- Couples a hand crank to a cable drum's 20 mm steel shaft, or lets it hang still while the shaft turns at 52 rpm.
- Datum: the crank arm's inner face with the crank pushed in; outward positive. Pulled out, all moves by 12 mm.
- Arm: hole 25.3 mm, four M5 screws on an 18 mm radius, reaching 8 mm past it.
- The shaft has a 6 x 40 mm cross pin at -24, and detent grooves at -14 and -2 for an M6 ball plunger.
- A Hall switch (on at 15 mT) looks at the shaft from the side, from the right as seen from outside, its face 27.6 mm from the axis, at -20. It may switch on only with the crank out and its arm hanging down, at right angles to the switch. Magnets 5 x 2 mm are available.
- Torque by hand: 30 N m.
- Outdoors, seldom greased. 40 a year.

The hub is coupling, plain bearing and safety signal in one. Brass runs on a steel shaft without a bush, does not rust, and does not short-circuit a magnet's field as steel would. It is turned, 52 mm in diameter and 36 long, with a bore of 20.04 and a 2 mm pilot that centres the arm.

A 6.5 mm slot across the inner end takes the pin 7 mm deep. Out by 12 mm, it clears the pin by 5. Each half of the pin bears with about 1 kN on 10 x 6 mm, or 17 MPa.

Beyond the slot's working part the hub becomes a skirt, 8 long and 42 inside, which passes over the 40 mm pin. Three magnets sit in the skirt, centred at right angles to the arm. They lie at -32, so they stand squarely before the switch only at the full 12 mm, when the pin is well clear. Spacing them 15 degrees apart lets the hanging arm be dragged a little by the shaft without losing the signal.

CAD program (OpenSCAD, mm):

```openscad
// Crank hub. The crank's arm lies on z = 0 and points along +x; +z is outward.

$fn = 96;
eps = 0.01;

PITCH = 0.8;  // M5
TAP_DRILL = 4.2;
LEAD_IN = 0.5;
PILOT_LEAD_IN = 0.3;
PLAY = 0.04;
GLUE_GAP = 0.1;
REEL_W = 370;
FINGER_GAP = 25;  // ISO 13854, a finger's room from the reel's frame to the crank's arm
CRANK_X = REEL_W / 2 + FINGER_GAP;
CRANK_HUB = [52, 36];
CRANK_PILOT = [25, 2];
CRANK_SLOT = [6.5, 15];
CRANK_BOLTS = [for (a = [45 : 90 : 315]) 18 * [cos(a), sin(a)]];
CRANK_SKIRT = [42, 8];  // the skirt's bore and length
CRANK_MAGNET = [5, 2];
CRANK_MAGNET_STEP = 15;
CRANK_MAGNET_Z = CRANK_SKIRT[1] / 2 - CRANK_HUB[1];
CRANK_MAGNET_ANGLES = [for (k = [-1 : 1]) 90 + k * CRANK_MAGNET_STEP];
DETENT_X = 196;
DETENT_BODY = [6, 15];
DRUM_SHAFT_D = 20;

d = CRANK_HUB[0];
length = CRANK_HUB[1];
bore = DRUM_SHAFT_D + PLAY;

// A blind hole down from z = 0 that keeps the drill's cone.
module drilled(d, depth) {
    rotate_extrude()
        polygon([
            [0, eps],
            [d / 2, eps],
            [d / 2, -depth],
            [0, -depth - d / 2 / tan(59)]
        ]);
}

// Blind threads, drilled some pitches past their end.
module tapped(size, depth, past = 2) {
    translate([0, 0, -depth])
        cylinder(d = size, h = depth + eps);
    drilled(TAP_DRILL, depth + past * PITCH);
}

// Places a tool on the hub's rim, with its z axis pointing outward.
module on_rim(angle, z) {
    rotate([0, 0, angle])
        translate([d / 2, 0, z])
            rotate([0, 90, 0])
                children();
}

module body() {
    r = d / 2;
    bore_r = bore / 2;
    skirt_r = CRANK_SKIRT[0] / 2;
    skirt_z = CRANK_SKIRT[1] - length;
    pilot_r = CRANK_PILOT[0] / 2;
    pilot_l = CRANK_PILOT[1];

    rotate_extrude()
        polygon([
            [bore_r, skirt_z + LEAD_IN],
            [bore_r + LEAD_IN, skirt_z],
            [skirt_r, skirt_z],
            [skirt_r, -length + LEAD_IN],
            [skirt_r + LEAD_IN, -length],
            [r - LEAD_IN, -length],
            [r, -length + LEAD_IN],
            [r, -LEAD_IN],
            [r - LEAD_IN, 0],
            [pilot_r, 0],
            [pilot_r, pilot_l - PILOT_LEAD_IN],
            [pilot_r - PILOT_LEAD_IN, pilot_l],
            [bore_r + PILOT_LEAD_IN, pilot_l],
            [bore_r, pilot_l - PILOT_LEAD_IN]
        ]);
}

difference() {
    body();

    translate([-d, -CRANK_SLOT[0] / 2, -length - eps])
        cube([2 * d, CRANK_SLOT[0], CRANK_SLOT[1] + eps]);

    for (p = CRANK_BOLTS)
        translate(p)
            tapped(5, 9.5);

    on_rim(0, DETENT_X - CRANK_X)
        translate([0, 0, -d / 2])
            cylinder(d = DETENT_BODY[0], h = d / 2 + eps);

    for (a = CRANK_MAGNET_ANGLES)
        on_rim(a, CRANK_MAGNET_Z)
            drilled(CRANK_MAGNET[0] + GLUE_GAP, CRANK_MAGNET[1]);
}
```
